Between the last steel core of a motor's rotor and the rear ball bearing there must be 2 mm, held under a steady 65 N at about 100 °C. The core is a magnetic pole whose flux should not leak into the steel bearing; the shaft through the gap is 10 mm across, or just under 10.1 mm right at the core, and the bearing's inner ring, the only part of it that may be touched, is 15.1 mm across. All three turn together, and 50,000 motors are built a year.

The piece has to carry a small push and no flux, which rules out plain steel. A moulded ring of PA6-GF30 does both for little money, and the glass fibre limits its creep in the heat. Its smaller end face has 74 mm², so 65 N presses with only 0.9 MPa.

It is 2 mm long. The outside is 14.6 mm, inside the edge of the bearing's 15.1 mm ring, so it can't rub on the shield. The bore is 10.2 mm and slides over the shaft freely; the spacer needs no grip, since core and bearing trap it.

The mould parts at the face that meets the core, and the gate is there too. Outside and bore lean 1 degree from that face, so that the ring comes out of the mould.

CAD program (CadQuery, mm):

```python
"""Spacer."""

import math
import cadquery as cq

EDGE = 0.3  # chamfer of the bore, at the bearing's end
SPACER_D, SPACER_BORE_D, SPACER_L = 14.6, 10.2, 2


def tan(angle):
    return math.tan(math.radians(angle))


def turned(points):
    """The solid that an outline of (radius, z) sweeps about the axis."""
    return cq.Workplane("XZ").polyline(points).close().revolve(360, (0, 0), (0, 1))


lean = SPACER_L * tan(1)

result = turned([(SPACER_BORE_D / 2, 0), (SPACER_D / 2, 0), (SPACER_D / 2 - lean, SPACER_L), (SPACER_BORE_D / 2 + EDGE, SPACER_L),
                 (SPACER_BORE_D / 2 + lean, SPACER_L - EDGE)])
```
